- Job: covers the keys and the display of an outdoor garden robot, keeps rain out of the openings, and lets a finger work the keys through it.
- Datum: centre of the middle key opening in the rear row; x forward, y left, on a flat plastic panel.
- Six round openings of 12 mm, at x = 0 and 14, y = -24, 0 and 24. A push switch with a short stroke stands under each.
- Display window from x = 27 to 43 and y = -21.5 to 21.5; the digits must be readable.
- Free panel: x = -30 to 55, y = -36.5 to 36.5. Hinge lugs and a switch stand beyond.
- Splashing water, wet fingers, sun when the lid above is open.
- 20,000 a year.

One clear sheet can do all three jobs, so I cut it from plain PET film and stick it down with a punched adhesive sheet. Separate rubber keys would need a seal at each opening.

The film is 0.18 mm thick. Over a 12 mm opening that bends easily through a switch's short stroke, and it needs no embossing. Being clear, it also serves as the display's window.

The outline is 64 x 72 mm with 4 mm corners, because a sharp corner is where film starts to peel. It leaves a glued border of 7 mm behind the rear keys, 8 mm ahead of the window and 6 mm at the sides. Between the two rows of openings only 2 mm of panel remains, but water would first have to cross the outer border. At the sides the edge stays 0.5 mm inside the free panel.

Die cutting suits a flat piece with one closed outline: one stroke cuts it. Adhesive all over the back won't do, though: it would lie bare in the openings, stick to the switches and catch dust over the digits. So the adhesive sheet is first punched with the six 12 mm rounds and the 16 x 43 mm window, then laid on the plain film, and the outline is cut last. The model shows only the film, so the drawing must give these seven gaps in the adhesive.

The model, in build123d:

```python
"""Keypad."""

import math
from build123d import *

KEYPAD, KEYPAD_T = (-13, 51, -36, 36, 4), 0.18


def outline(points, axis="z", at=0):
    """A closed wire square to an axis, through (u, v) or (u, v, corner radius): x, y for z; x, z for y; y, z for x."""
    put = {"z": lambda p: Vector(p[0], p[1], at), "y": lambda p: Vector(p[0], at, p[1]), "x": lambda p: Vector(at, p[0], p[1])}[axis]
    turns = []
    for before, here, after in zip(points[-1:] + points[:-1], points, points[1:] + points[:1]):
        corner = put(here)
        if len(here) < 3 or not here[2]:
            turns.append([corner])
            continue
        a, b = (put(before) - corner).normalized(), (put(after) - corner).normalized()
        half = math.radians(a.get_angle(b)) / 2
        reach = here[2] / math.tan(half)
        turns.append([corner + a * reach, corner + (a + b).normalized() * (here[2] / math.sin(half) - here[2]), corner + b * reach])
    edges = []
    for turn, following in zip(turns, turns[1:] + turns[:1]):
        if len(turn) == 3:
            edges.append(Edge.make_three_point_arc(*turn))
        edges.append(Edge.make_line(turn[-1], following[0]))
    return Wire(edges)


def oblong(x0, x1, y0, y1, radius=0):
    return [(x0, y0, radius), (x1, y0, radius), (x1, y1, radius), (x0, y1, radius)]


plan = oblong(*KEYPAD)
thickness = KEYPAD_T
hole = None

with BuildPart() as piece:
    with BuildSketch():
        add(Face(outline(plan)))
        if hole:
            add(Face(outline(hole)), mode=Mode.SUBTRACT)
    extrude(amount=thickness)

result = piece.part
```
